On each wheel axle of a rail cart, a ring keeps the outer bearing 21 mm from the wheel's hub, and a lip seal runs on it. A lock nut clamps bearing, ring and hub together.

Sizes, from the hub's face outward:

- Axle under the ring: 60.02 mm.
- Hub: 65 mm bore with a 1 mm chamfer, at 0. Its keyway, 18 mm wide, runs out through this face and reaches 36.9 mm from the axis.
- Seal: 72 x 100 x 10 mm, from 7 to 17 mm. Its lip touches at about 10 mm, and the housing may float 2 mm either way. The seal is already in its housing when that is pushed over the ring.
- Bearing: 60 mm bore with 1.5 mm chamfers, at 21 mm.

Friction on the rail can push the wheel outward against the ring with about 2 kN. It runs in grease. Four wheels a cart make 240 rings a year.

The seal asks for a smooth 72 mm running surface, so the ring is turned from C45 hollow bar, which wastes little steel in the bore. It is parted off and faced to 21 mm.

A sharp edge would cut the lip as the housing slides on. Each end therefore tapers by 1 mm on the radius over 3 mm. That leaves 15 mm of plain cylinder, and the lip stays on it through its whole float, from 8 to 12 mm. With both ends alike, the ring can't be fitted the wrong way round.

At the hub, the taper can't be much deeper. The end face is 70 mm across and the hub's chamfer reaches 67 mm, so the contact is a band 1.5 mm wide, broken by the keyway. Under 2 kN it sees about 7 MPa, besides the nut's clamping.

At the bearing's end, where the housing comes on, the taper alone is too shallow. A lip seal for a 72 mm shaft wants a lead-in from about 67.5 mm; this one starts at 70 mm, so the lip could catch on the edge. The ring itself can't start that low, because the bearing, a 22212, wants a shoulder of at least 69 mm. The housing therefore goes on over a greased sleeve, slipped over the axle's end and up against the ring. The sleeve widens from 67 mm to 70.5 mm at the ring, which carries the lip over the edge, and it is drawn off before the bearing goes on. Its bore is 60.1 mm, like the ring's, so that it stands proud of the edge all round. It is a workshop tool, used again for each wheel, and whoever renews a seal needs it too.

The 60.1 mm bore slides over the axle with 0.08 mm of play, and 0.8 mm chamfers ease it on.

The model, in OpenSCAD:

```openscad
// Spacer.

$fn = 180;

HUB_END = 60;
JOURNAL_D = 60;
COLLAR_D = 72;
SEAL_LEAD = 1;                      // the cone over which the seal's lip slides on, from a greased fitting sleeve
SEAL_LEAD_L = 3;
SHOULDER_AT = 79;
FLOAT = 2;
BEARING_AT = SHOULDER_AT + FLOAT;

SPACER_L = BEARING_AT - HUB_END;
SPACER_BORE = JOURNAL_D + 0.1;
SPACER_CHAMFER = 0.8;

module spacer() {
    r = COLLAR_D / 2;
    bore_r = SPACER_BORE / 2;
    rotate_extrude()
        polygon([
            [bore_r + SPACER_CHAMFER, 0],
            [r - SEAL_LEAD, 0],
            [r, SEAL_LEAD_L],
            [r, SPACER_L - SEAL_LEAD_L],
            [r - SEAL_LEAD, SPACER_L],
            [bore_r + SPACER_CHAMFER, SPACER_L],
            [bore_r, SPACER_L - SPACER_CHAMFER],
            [bore_r, SPACER_CHAMFER]
        ]);
}

spacer();
```
